Inside a tyre probe, a laser sensor travels along a lead screw. Join sensor, guide and nut; 50 a year. Datum: the screw's axis at mid-block. z runs along it, x toward the tyre, y sideways, mm.

1. Guide block: top at x −8, 20 × 29, M3 threads at (y, z) = (−7.5, −5) and (7.5, 5).
2. Screw: 6 diameter. Plain round nut: 10.2 diameter, 12 long, anywhere along the screw.
3. Sensor: 35 g, 44 long about z = 0, its side face at y 16; M3 threads at x 7, z −15 and −3.
4. Travel at least 225 between end walls 285 apart. The walls are the stops, and the sensor must never touch them.
5. Room: y above −16, x below 20; where x is over 14.5, a coil and its stands reach in to y −13.
6. Drive force: up to 18 N.

Three faces in three directions make an awkward part to mill, but a simple one to print in nylon at 50 a year.

A 3.5 mm plate lies on the guide block and stays 1.5 mm under the screw. A 4.5 mm wall rises from its edge and takes the sensor's two screws. Beyond the plate, a block with a 10.6 mm bore holds the nut, which is bonded in with 0.2 mm of glue round it. At 18 N that bond sees 18 / (π × 10.2 × 12) = 0.05 N/mm².

The ends do the stopping. The nut's block reaches 27 mm one way and a short finger 25 mm the other, where the sensor ends at 22, so the sensor never hits a wall. The length of 52 mm leaves 285 − 52 = 233 mm of travel.

The part in build123d (millimetres):

```python
"""Carriage."""

from typing import NamedTuple
from build123d import *

WALL = 3
PROBE_X = 27
BED_T = 6
BED_X = WALL + BED_T - PROBE_X  # the face on which the guide's rail lies
SLIDER = (20, 10, 29)
SLIDER_SCREWS = [(-7.5, -5), (7.5, 5)]
CARRIAGE_ENDS = (-25, 27)
SENSOR_Y = 16
SENSOR_SCREWS = (-15, -3)
CLEAR = {2: 2.4, 2.5: 2.9, 3: 3.4, 4: 4.5, 5: 5.5, 6: 6.6, 8: 9, 10: 11, 12: 13}


class Bore(NamedTuple):
    """A drilled hole, with its thread, countersink or counterbore."""
    at: tuple
    along: tuple
    d: float
    depth: float
    tap: float = 0
    thread: float = 0
    sink: float = 0
    ream: bool = False
    counterbore: tuple = ()


def clearance(at, along, m, depth, sunk=False, counterbore=()):
    return Bore(tuple(at), tuple(along), CLEAR[m], depth, sink=2.24 * m + 0.1 if sunk else 0, counterbore=counterbore)


def drill(bores):
    """Cuts the holes from the piece that is being built."""
    cutters = []
    for b in bores:
        r = b.d / 2
        if b.tap:
            mouth = [(b.tap / 2, -1), (b.tap / 2, b.thread)] + [(r, b.thread)] * (b.thread < b.depth)
        elif b.sink:
            mouth = [(b.sink / 2 + 1, -1), (r, b.sink / 2 - r)]
        elif b.counterbore:
            mouth = [(b.counterbore[0] / 2, -1), (b.counterbore[0] / 2, b.counterbore[1]), (r, b.counterbore[1])]
        else:
            mouth = [(r, -1)]
        wall = mouth + [(r, b.depth)] * (mouth[-1][1] < b.depth)
        section = Face(Wire.make_polygon([(u, 0, v) for u, v in [(0, -1), *wall, (0, b.depth)]]))
        cutters.append(Plane(b.at, z_dir=b.along).location * Solid.revolve(section, 360, Axis.Z))
    add(cutters, mode=Mode.SUBTRACT)


def outline(points, plane=Plane.XY):
    """A sketch through corners (u, v) or (u, v, radius)."""
    if sum(a[0] * b[1] - a[1] * b[0] for a, b in zip(points, [*points[1:], points[0]])) < 0:
        points = points[::-1]
    with BuildSketch() as sketch:
        Polygon(*[p[:2] for p in points], align=None)
        for u, v, radius in (p for p in points if len(p) > 2):
            fillet(sketch.vertices().sort_by_distance((u, v))[0], radius)
    return plane * sketch.sketch


def slab(u0, u1, v0, v1, r=0, plane=Plane.XY):
    """A rectangular sketch, with round corners if r is given."""
    return outline([(u, v, r) if r else (u, v) for u, v in ((u0, v0), (u1, v0), (u1, v1), (u0, v1))], plane)


def rise(sketch, z0, z1, plane=Plane.XY, mode=Mode.ADD):
    """Extrudes a sketch from z0 to z1 along the normal of the plane."""
    extrude(plane.offset(z0) * sketch, amount=z1 - z0, dir=plane.z_dir, mode=mode)


def block(x0, x1, y0, y1, z0, z1, r=0, mode=Mode.ADD):
    rise(slab(x0, x1, y0, y1, r), z0, z1, mode=mode)


def rod(d, z0, z1, at=(0, 0), plane=Plane.XY, mode=Mode.ADD):
    add(Solid.make_cylinder(d / 2, z1 - z0, Plane(plane.from_local_coords((*at, z0)), plane.x_dir, plane.z_dir)), mode=mode)


SLIDER_X = BED_X + SLIDER[1]
SENSOR_THREADS = [((7, SENSOR_Y, z), (0, 1, 0), 3, 8) for z in SENSOR_SCREWS]

with BuildPart() as carriage:
    block(SLIDER_X, SLIDER_X + 3.5, -12, SENSOR_Y, -15, 15)
    block(SLIDER_X, 10, -12, SENSOR_Y, 15, CARRIAGE_ENDS[1])
    block(SLIDER_X, 13, SENSOR_Y - 4.5, SENSOR_Y, -20, 20)
    block(-4, 4, SENSOR_Y - 4.5, SENSOR_Y, CARRIAGE_ENDS[0], -20)
    rod(10.6, 15, CARRIAGE_ENDS[1], mode=Mode.SUBTRACT)
    drill([clearance((SLIDER_X + 3.5, y, z), (-1, 0, 0), 3, 3.5) for y, z in SLIDER_SCREWS] + [clearance(at, (0, -1, 0), 3, 4.5) for at, *_ in SENSOR_THREADS])

result = carriage.part
```
